This is the roof panel of a 1:14 toy buggy, fixed on top of its plastic roll cage. Positions are in mm from mid-wheelbase on the ground: x forward, y left, z up.

The cage offers four posts with level tops, 3.6 across: two at x −41.5, y ±18, z 134.2 and two at x −6, y ±19.8, z 132.8. Each has a pilot hole for a 1.7 mm screw with a 3.2 mm head. The panel should cover the cage's top frame, whose 3.6 mm bars run from (−44, ±26.3, 131.8) to (−1.5, ±26.8, 129.9), and must not rest on them.

When the car rolls over, up to its full 6.4 N can come on this panel, on grit or paving. The edge is in plain view and has to look like thin sheet bodywork. Yearly need: 100,000.

A thin visible edge that survives paving points to metal: 0.5 mm aluminium 5052-H32 dents where a thin plastic skin could crack. At 100,000 a year it is blanked and pressed. Blanking leaves a square edge with a burr on it that can cut a child's finger, so the pressed panels are tumbled until the burr is gone and the edges are rounded by about 0.1 mm. This is done before they are painted, as it would scuff the paint. The model shows the edge square, as blanked.

The outline is 47 mm long and 56 to 57 mm wide, which brings the edges out flush with the frame's bars. Corners have 2 mm radii. A flat sheet this thin would drum and bend, so the panel is crowned, by just under 1 mm across and more along its length. The posts hold it clear of the bars; the crown brings its edges down again, to about 0.2 mm above them at the rear corners.

On the crown a screw head would bear on one side only. Each hole therefore has a level seat, 3.8 mm across and about 0.3 mm deep, pressed into the skin. It takes the 3.2 mm head above and lies flat on its post below. The holes are 2.0 mm for the 1.7 mm screws, which leaves room for the moulded cage's tolerance.

The model, in FreeCAD:

```python
"""Roof."""

import FreeCAD as App
import Part
from FreeCAD import Vector

SMALL_CLEAR = 2.0
X, Z = Vector(1, 0, 0), Vector(0, 0, 1)
BOTH = (1, -1)
SHEET = 0.5
ROOF_SCREWS = [(-41.5, 18, 134.7), (-6, 19.8, 133.3)]

ROOF_ROWS = [(-50, 31, 132.4, 134.0), (-43, 31, 133.3, 135.1), (-24, 31, 133.3, 135.2), (-5, 31, 131.9, 133.8), (4, 31, 130.5, 132.4)]
ROOF_TRIM = [(-46.2, 28), (0.8, 28.6), (0.8, -28.6), (-46.2, -28)]


def pad(points, z0, z1, radius):
    """A plan outline at z0, extruded to z1, with its corners rounded."""
    corners = [Vector(x, y, z0) for x, y in points]
    block = Part.Face(Part.makePolygon([*corners, corners[0]])).extrude(Z * (z1 - z0))
    return block.makeFillet(radius, [e for e in block.Edges if e.BoundBox.ZLength > 1])


def crown(rows, inset):
    """All that lies under a crowned skin, or inset under it."""
    sections, shares = [], [k / 16 for k in range(17)]
    for x, half, edge, middle in rows:
        curve = Part.BezierCurve()
        curve.setPoles([Vector(x, half * across, edge + (middle - edge) * rise) for across, rise in ((-1, 0), (-0.92, 1.1), (-0.65, 1.05), (0.65, 1.05), (0.92, 1.1), (1, 0))])
        skin = curve.toShape()
        top = [skin.valueAt(u) + skin.tangentAt(u).cross(X) * inset for u in shares]
        if inset:
            curve = Part.BSplineCurve()
            curve.interpolate(Points=top, Parameters=shares)
            skin = curve.toShape()
        foot = [top[-1], Vector(x, top[-1].y, edge - 12 - inset), Vector(x, top[0].y, edge - 12 - inset), top[0]]
        sections.append(Part.Wire([skin, *(Part.makeLine(a, b) for a, b in zip(foot, foot[1:]))]))
    return Part.makeLoft(sections, True, False, False, 8)


def pairs(seats):
    return [Vector(x, side * y, z) for x, y, z in seats for side in BOTH]


def panel_form(inset=0.0):
    """All that lies under the panel's outer skin, or with inset under its inner one; a flat seat is pressed in under each screw head on a slope."""
    flat = 1.9 + inset / 3
    form = crown(ROOF_ROWS, inset)
    for seat in seats:
        form = form.cut(Part.makeCone(flat, flat + 4, 3, seat - Z * inset))
    return form


trim = pad(ROOF_TRIM, 128, 140, 2)
seats = pairs(ROOF_SCREWS)

outer, inner = panel_form(), panel_form(SHEET)
panel = outer.common(trim)  # the edge as blanked; tumbling takes off its burr and rounds it by about 0.1
panel = panel.cut(inner)
for seat in seats:
    panel = panel.cut(Part.makeCylinder(SMALL_CLEAR / 2, 3, seat - Z * 2))

result = panel
Part.show(result)
```
